The lowest piece of a robot arm stands on a pedestal and carries the first joint's housing. The joint's axis is the origin, the pedestal's top z = 0; sizes in mm.

- Below: four M10 bolts on a 190 circle centred at x = 22, at 45°, with heads 12.5 above the pedestal. Two 8 mm dowels stand on that circle at ±90°.
- Above, at z = 128: a housing whose outline is an arc of radius 68 about the axis and one of radius 45 about x = 78, joined by tangents.
- Its M5 threads open downward on a radius of 58 at 90, 150, 210 and 270°, and at (103, ±25). Two 5 mm dowels, at (-58, 0) and (114, 0), stay in this piece.
- A drive of 91 diameter, with its plugs and wires, hangs 66 below z = 128.
- A 20 mm cable socket enters one flank.
- Tilting moment: up to 400 N m.
- 80 a year; no tooling above €5,000.

The piece is a hollow shell with a broad flange, open below so that hands reach the drive. The pedestal's top is closed, so this takes lifting the whole arm off its four bolts; the wires come in by the socket. Sand casting in A356 gives such a shell round one core, and needs a pattern and a core box but no die. Only sole, seam, socket seat and holes are machined.

Walls are 4 mm. Taken as a plain tube of 66 mm mean radius, 400 N m gives 400,000 × 68 / (π × 66³ × 4) = 7.5 MPa, so casting and not strength sets them. They lean 1.2° to leave the sand.

The flange is 220 mm across and 14 mm thick, with a 3 mm fillet to the wall. Spot faces 1.5 mm deep seat the bolts. One dowel has a round hole and the other a slot, so hole spacing can't jam them.

At the top a 10 mm rim takes the M5 screws from inside. Its opening has a 53 mm radius about the axis, 7.5 mm clear of the drive. The socket sits on the flat flank, 48 mm up, where the wall thickens to 8 mm.

CAD program (CadQuery, mm):

```python
"""Base foot."""

import math
import cadquery as cq

CLEAR = {5: 5.5, 10: 11.0}
DOWEL_FIT = 0.02  # a dowel's hole is reamed so much under size in one piece, and so much over in the other
PEDESTAL_TOP = 780
BASE_SEAM = 908
WALL = 4


class BASE:
    r = 68
    nose_r = 45
    nose_at = 78
    rim = 53
    screw = (5, 20)
    screw_r = 58
    dowel = (5, 12)
    plate_t = 10
    draft = 1.2


BASE_SCREWS = (*[(BASE.screw_r * math.cos(math.radians(a)), BASE.screw_r * math.sin(math.radians(a))) for a in (90, 150, 210, 270)], (BASE.nose_at + 25, 25), (BASE.nose_at + 25, -25))
BASE_DOWELS = ((-BASE.screw_r, 0), (BASE.nose_at + 36, 0))  # in the housing, the second has a slot that points at the first


class MOUNT:
    d = 220
    t = 14
    offset = 22
    circle = 190
    bolt = (10, 30)
    seat = (18, 12.5)
    dowel = (8, 20)
    slot = 1.5  # one dowel has a slot


class BASE_SOCKET:
    thread = 20
    z = 48
    along = 38
    seat = 28
    r = BASE.r
    wall = 8


BASE_FOOT_H = BASE_SEAM - PEDESTAL_TOP
FLANK = math.acos((BASE.r - BASE.nose_r) / BASE.nose_at)


def teardrop(inset, z):
    """The base's plan: round about the axis, with a nose to the rear for socket and wiring."""
    r, nose = BASE.r - inset, BASE.nose_r - inset
    c, s = math.cos(FLANK), math.sin(FLANK)
    return (
        cq.Workplane("XY", origin=(0, 0, z))
        .moveTo(r * c, r * s)
        .threePointArc((-r, 0), (r * c, -r * s))
        .lineTo(BASE.nose_at + nose * c, -nose * s)
        .threePointArc((BASE.nose_at + nose, 0), (BASE.nose_at + nose * c, nose * s))
        .close()
        .val()
    )


def drafted_teardrop(inset, low, top):
    slope = math.tan(math.radians(BASE.draft))
    plans = [teardrop(inset - (BASE_FOOT_H - z) * slope, z) for z in (low, top)]
    return cq.Workplane(obj=cq.Solid.makeLoft(plans, True))


# the socket's axis is the flank's normal
c, s = math.cos(FLANK), math.sin(FLANK)
base_socket_place = cq.Plane(
    origin=(BASE_SOCKET.r * c + BASE_SOCKET.along * s, BASE_SOCKET.r * s - BASE_SOCKET.along * c, BASE_SOCKET.z),
    xDir=(0, 0, -1),
    normal=(c, s, 0),
)

base_foot_skin = (
    drafted_teardrop(0, 0, BASE_FOOT_H)  # the wall leans out of the sand
    .union(
        cq.Workplane(
            obj=cq.Solid.makeCone(MOUNT.d / 2, MOUNT.d / 2 - 0.5, MOUNT.t, cq.Vector(MOUNT.offset, 0, 0), cq.Vector(0, 0, 1))
        )
    )
    .edges(
        cq.selectors.BoxSelector(
            (-BASE.r - 5, -BASE.r - 5, MOUNT.t - 1),
            (BASE.nose_at + BASE.nose_r + 5, BASE.r + 5, MOUNT.t + 1),
            boundingbox=True,
        )
    )
    .fillet(3)
)

socket_boss = cq.Solid.makeCone(
    BASE_SOCKET.seat / 2,
    BASE_SOCKET.seat / 2 + 8,
    BASE_SOCKET.wall,
    base_socket_place.toWorldCoords((0, 0, -BASE_SOCKET.wall)),
    base_socket_place.zDir,
)

base_foot_room = (
    drafted_teardrop(WALL, 0, BASE_FOOT_H - BASE.plate_t)
    .faces(">Z")
    .edges()
    .fillet(2)
    .union(drafted_teardrop(BASE.r - BASE.rim, BASE_FOOT_H / 2, BASE_FOOT_H))
    .cut(cq.Workplane(obj=socket_boss))
)

foot = base_foot_skin.cut(base_foot_room)

# mount bolts and their seats
mount = cq.Workplane("XY", origin=(MOUNT.offset, 0, 0))
foot = foot.cut(
    mount.polarArray(MOUNT.circle / 2, 45, 360, 4).circle(CLEAR[MOUNT.bolt[0]] / 2).extrude(MOUNT.t)
)
foot = foot.cut(
    mount.workplane(offset=MOUNT.seat[1])
    .polarArray(MOUNT.circle / 2, 45, 360, 4)
    .circle(MOUNT.seat[0] / 2)
    .extrude(MOUNT.t - MOUNT.seat[1] + 4)
)

# mount dowels; the slot points at the other dowel
dowel_d = MOUNT.dowel[0] + DOWEL_FIT
foot = foot.cut(
    cq.Workplane("XY").center(MOUNT.offset, MOUNT.circle / 2).circle(dowel_d / 2).extrude(MOUNT.t)
)
foot = foot.cut(
    cq.Workplane("XY")
    .center(MOUNT.offset, -MOUNT.circle / 2)
    .slot2D(MOUNT.slot + dowel_d, dowel_d, 90)
    .extrude(MOUNT.t)
)

# base screws and blind dowel holes
foot = foot.cut(
    cq.Workplane("XY", origin=(0, 0, BASE_FOOT_H))
    .pushPoints(BASE_SCREWS)
    .circle(CLEAR[BASE.screw[0]] / 2)
    .extrude(-BASE.plate_t)
)
blind_d, blind_depth = BASE.dowel[0] - DOWEL_FIT, BASE.dowel[1] / 2
blind_hole = (
    cq.Workplane("XZ")
    .polyline([(0, 0), (blind_d / 2, 0), (blind_d / 2, -blind_depth), (0, -blind_depth - 0.3 * blind_d)])
    .close()
    .revolve(360, (0, 0, 0), (0, 1, 0))
)
for x, y in BASE_DOWELS:
    foot = foot.cut(blind_hole.translate((x, y, BASE_FOOT_H)))

# socket seat and thread
foot = foot.cut(cq.Workplane(base_socket_place).circle(BASE_SOCKET.seat / 2).extrude(3))
foot = foot.cut(cq.Workplane(base_socket_place).circle(BASE_SOCKET.thread / 2).extrude(-BASE_SOCKET.wall))

result = foot
```
